Five infrared emitter and detector pairs look down at a floor line from under a vehicle. Daylight and light from the neighbouring pair must not reach them. Design the piece that screens them and seats their board.

The board is 40 by 128, with M3 holes 118 apart. The pairs stand in a row at 20 pitch along its length, emitter and detector 8 apart along the row; each is 5.8 in diameter at its base and ends 8.6 below the board. A connector's row of pins, 18 long, sticks out under the board along its length, centred 13 ahead and 25 left of the board's middle.

The chassis floor's top face is 26.5 above the ground and has an opening of 21 by 103, with an M3 nut pressed into the floor beyond each end, 118 apart. The optics should end 15 to 25 above the ground, and nothing may come lower than 10. Make 300 a year.

Five divided cells under a flat plate could be moulded over ten stout cores, 16 by 8.4 mm and 18.5 mm high, but few parts would share the mould's cost. At 300 a year I print it in black PA12 powder, which is opaque and needs no draft.

The plate matches the board's 40 by 128 mm outline and is 3 mm thick, so the optics end 21 mm above the ground. A slot of 4 by 24 mm clears the connector's pins.

Below it a block of 20 by 102 mm passes through the floor's opening with 0.5 mm to spare all round. It is divided into five cells of 16 by 18 mm with 2 mm walls, one for each pair, so no light passes straight from one pair to the next. The walls go down to 11 mm above the ground, 10 mm below the optics. That cuts off low daylight and leaves 1 mm more than the required clearance.

Plain walls would not keep out the neighbour's light that comes back from the floor: an emitter stands 5 mm from the nearer wall, so its light would reach 5 × 20.9 / 9.9 = 10.6 mm along the ground, and the next pair's detector, only 12 mm away, would look just as far back toward it. So a lip at the foot of each cross wall, 4 mm wide and 2 mm thick, ends 1 mm from the optics' axes. Even from the far edge of an optic 5.8 mm wide, light and view then each reach only 1 + 11 × (1 + 2.9) / 9.9 = 5.3 mm, together 10.7 mm, less than the 12 mm between them.

The detector of the pair on the other side is 28 mm away, but across an undivided cell light and view would each reach 9 + 11 × (9 + 2.9) / 9.9 = 22 mm. A divider 1.2 mm thick between emitter and detector holds them to 3.4 + 11 × (3.4 + 2.9) / 9.9 = 10.4 mm each, together 20.8 mm. Under the divider each pair still shares a patch of floor: from their axes light and view reach 3.4 × 20.9 / 9.9 = 7.2 mm toward each other, which is 14.4 mm over the 8 mm between them, so the patch is 6.4 mm long. The patches lie 13.6 mm apart, so the line should be at least 14 mm wide. The same two M3 screws hold board and shroud.

CAD program (CadQuery, mm):

```python
"""Line shroud. x points forward, y left; z = 0 is the chassis floor's top face, 26.5 above the ground."""

import cadquery as cq

CLEARANCE = 25
CLEAR = {3: 3.4, 4: 4.5, 5: 5.5, 6: 6.6, 8: 9}
PAN_T = 1.5
FLOOR_Z = CLEARANCE + PAN_T
BOARD_R = 3
LINE_BOARD = (40, 128)
LINE_SCREWS = 118
LINE_PAIRS = 5
LINE_PITCH = 20
LINE_SOCKET = (13, 25)
SHROUD_T, SHROUD_WALL, SHROUD_CELL, SHROUD_FOOT = 3, 2, 16, 11
SHROUD_LIP, SHROUD_LIP_T, SHROUD_DIVIDER = 4, 2, 1.2  # they keep each pair's light and view off its neighbours' floor
SHROUD = (SHROUD_CELL + 2 * SHROUD_WALL, LINE_PAIRS * LINE_PITCH + SHROUD_WALL)

cell, foot = LINE_PITCH - SHROUD_WALL, SHROUD_FOOT - FLOOR_Z

shroud = (
    cq.Workplane("XY")
    .rect(*LINE_BOARD)
    .extrude(SHROUD_T)
    .edges("|Z")
    .fillet(BOARD_R)
    .faces(">Z")
    .workplane(origin=(0, 0, SHROUD_T))
    .rarray(1, LINE_SCREWS, 1, 2)
    .hole(CLEAR[3])
)
socket = cq.Workplane("XY").center(*LINE_SOCKET).rect(4, 24).extrude(SHROUD_T).edges("|Z").fillet(1)
shroud = shroud.cut(socket)  # room for the socket's pins
shroud = shroud.union(cq.Workplane("XY").rect(*SHROUD).extrude(foot).edges("|Z").fillet(1))

for length, z in ((cell, foot + SHROUD_LIP_T), (cell - 2 * SHROUD_LIP, foot)):  # the cells, then their mouths between the lips
    grid = cq.Workplane("XY", origin=(0, 0, z)).rarray(1, LINE_PITCH, 1, LINE_PAIRS)
    dividers = grid.rect(SHROUD_CELL, SHROUD_DIVIDER).extrude(40)
    cells = (
        cq.Workplane("XY", origin=(0, 0, z))
        .rarray(1, LINE_PITCH, 1, LINE_PAIRS)
        .rect(SHROUD_CELL, length)
        .extrude(40)
        .cut(dividers)
    )
    shroud = shroud.cut(cells)

result = shroud
```
